A grower who must wind a water gate by hand first takes off this cap, bare-handed or in wet gloves. It closes a steel neck on top of the drive head. Heights are from the neck's rim.

- Neck: 56 mm outside; smooth 53.2 mm bore for the first 4 mm down, then an M52 × 1.5 thread to 14 mm down.
- Inside, a 16 mm knob circles with its centre 13 mm off the axis. Its top is 19 mm above the rim.
- The knob's pin lies 8 mm deep in a wheel. The closed cap must keep it from rising more than 3 mm.
- IP65, without tools.
- Easy to pick out against bare steel.
- Sun, frost and knocks; 200 a year.

Knocks in frost rule out brittle plastics, and colour should go right through so that scratches do not hide it. That gives amber-tinted polycarbonate, in a UV-stabilised grade, as the plain one yellows and turns brittle in the sun. A mould with a thread does not pay at 200 a year, so the cap is turned from rod and polished.

The knob sets the inside. It sweeps a radius of 21 mm, and the 46 mm bore leaves 2 mm. The cavity ends 21 mm above the rim, so the pin can rise only 2 mm of its 8. A 3 mm top brings the cap to 24 high, and at 58 across it overhangs the neck by 1 mm all round.

The skirt reaches 12 mm down with the M52 × 1.5 thread. Above the thread a 50 mm groove, 3 wide, takes a 2 mm O-ring, which the neck's smooth bore squeezes by 0.4. The wall there is 2 mm, the thinnest place. The top edge is rounded by 1.5.

A plain round side, polished, gives a wet glove no hold to turn the cap against its O-ring. So the side has eight flutes, 2 mm deep, cut with a 10 mm end mill from the top down to 4 mm above the rim. The wall behind them is still 4 mm.

CAD program (CadQuery, mm):

```python
"""Amber cap."""

import cadquery as cq

CAP_D, CAP_H, CAP_TOP_T, CAP_EDGE = 58, 24, 3, 1.5
CAP_THREAD = 52
CAP_SKIRT = 12
CAP_BORE = 46
CAP_RING = (50, 2)
CAP_RING_GROOVE = 3
FLUTES, FLUTE_D, FLUTE_DEEP, FLUTE_Z = 8, 10, 2, 4  # hold for a wet glove; number, cutter, depth, lower end


def turned(*points):
    """A turned piece from its half section's (radius, z) corners."""
    return cq.Workplane("XZ").polyline(points).close().revolve(360, (0, 0), (0, 1))


bore, thread, groove, inside = CAP_BORE / 2, CAP_THREAD / 2, CAP_RING[0] / 2, CAP_H - CAP_TOP_T
cap = turned((bore, -CAP_SKIRT), (thread - 1, -CAP_SKIRT), (thread, 1 - CAP_SKIRT), (thread, -CAP_RING_GROOVE), (groove, -CAP_RING_GROOVE), (groove, 0), (CAP_D / 2, 0),
             (CAP_D / 2, CAP_H), (0, CAP_H), (0, inside), (bore, inside))
cap = cap.faces(">Z").edges().fillet(CAP_EDGE)
flutes = (
    cq.Workplane("XY", origin=(0, 0, FLUTE_Z))
    .polarArray(CAP_D / 2 - FLUTE_DEEP + FLUTE_D / 2, 0, 360, FLUTES)
    .circle(FLUTE_D / 2)
    .extrude(CAP_H)
)

result = cap.cut(flutes)
```
